Tip tape leaving a reel must be turned round a corner by a free-running roller, without running off its ends. The roller runs on a fixed 8 mm aluminium axle between two cheeks 40.5 mm apart. The tape can lie anywhere in a width of 37 mm, about midway between the cheeks, and carries plastic barrels 0.8 mm thick; it runs at up to 100 mm/s and pulls with up to 15 N, so the axle sees 30 N at most. The rims of the reel's flanges pass 14.5 mm from the axle's centre. The laboratory is dry and nobody will oil it. One per machine, 150 a year.

Load and speed are low: 30 N over 8 x 40 mm is 0.09 MPa, at under 2 turns a second. Acetal runs dry on the axle at that, so no ball bearings are needed; the bore is 8.2 mm, 0.2 over the axle.

The body is 18 mm across. A rim at each end, 1 mm wide and 1 mm high, keeps the tape on; the rims stand 38.1 mm apart, about 1 mm more than the width in which the tape can lie. At 20 mm over the rims, the roller still clears the reel's flanges by 4.5 mm.

Its length of 40.1 mm leaves 0.2 mm at each cheek. All of it is round and is turned from bar, with no tool to pay for.

The part in CadQuery (millimetres):

```python
"""Guide roller."""

import cadquery as cq

ARM_T = 4
ARM_XS = (-35.5, 9)
ROLLER_D = 18
ROLLER_RIM = 1

ARM_GAP = (ARM_XS[0] + ARM_T, ARM_XS[1])
END_PLAY = 0.2
AXLE_D = 8

length = ARM_GAP[1] - ARM_GAP[0] - 2 * END_PLAY
bore_r = (AXLE_D + 0.2) / 2
roller_r = ROLLER_D / 2
rim_r = (ROLLER_D + 2) / 2

result = (
    cq.Workplane("XZ")
    .polyline(
        [
            (bore_r, 0),
            (rim_r, 0),
            (rim_r, ROLLER_RIM),
            (roller_r, ROLLER_RIM),
            (roller_r, length - ROLLER_RIM),
            (rim_r, length - ROLLER_RIM),
            (rim_r, length),
            (bore_r, length),
        ]
    )
    .close()
    .revolve(360, (0, 0, 0), (0, 1, 0))
)
```
